In a toy quadcopter the battery has no door. It slides into an open-backed box, and this part alone must keep it there. Datum: body centre, y rearward.

- Cell: soft pouch, 20 mm wide, 7.5 mm high, 7 g. Its top bears on two rails between y = -3 and 7.
- Gap between the box's floor and the cell: 1.05 mm.
- The floor has openings from 3.45 to 4.45 mm off the middle, at y = -0.2 to 5.2, and another behind y = 9.2. Keep off them.
- A landing can throw the cell rearward with 55 times its weight, 3.8 N. A child's fingers must still draw it out.
- It must not dent the pouch.

Foam gives an even push on a soft pouch. At 1.5 mm free thickness the 1.05 mm gap squeezes it by 30%, where EVA foam presses with about 0.17 MPa.

The floor's openings limit the width: 6.6 mm leaves 0.15 mm to them on each side. With 6 mm of length the area is 39.6 mm² and the push 6.7 N. Friction acts under the cell and again at the rails, so at a coefficient of 0.37 it takes 2 x 6.7 x 0.37 = 5 N to move it. That is above the 3.8 N of the landing and easy for fingers.

The pad sits at y = 2, midway along the rails, so the cell does not tip. It is die-cut from sheet with 0.5 mm corners, and sticky on its underside only, so the cell slides over it.

The part in build123d (millimetres):

```python
"""Cell pad. The origin is the middle of its sticky underside, z up; in the body this point lies on the box's floor at x = 0, y = 2."""

from build123d import *

CELL_PAD_W, CELL_PAD_L, CELL_PAD_T = 6.6, 6.0, 1.5  # free; EVA foam, 0.17 MPa when squeezed by 30%: the cell draws out with 5 N, 73 times its weight
PAD_R = 0.5


def oblong(plane, x0, x1, y0, y1, radius=0.0):
    with BuildSketch(plane) as sketch:
        with Locations(((x0 + x1) / 2, (y0 + y1) / 2)):
            if radius:
                RectangleRounded(abs(x1 - x0), abs(y1 - y0), radius)
            else:
                Rectangle(abs(x1 - x0), abs(y1 - y0))
    return sketch.sketch


with BuildPart() as pad:
    extrude(oblong(Plane.XY, -CELL_PAD_W / 2, CELL_PAD_W / 2, -CELL_PAD_L / 2, CELL_PAD_L / 2, PAD_R), CELL_PAD_T)

result = pad.part
```
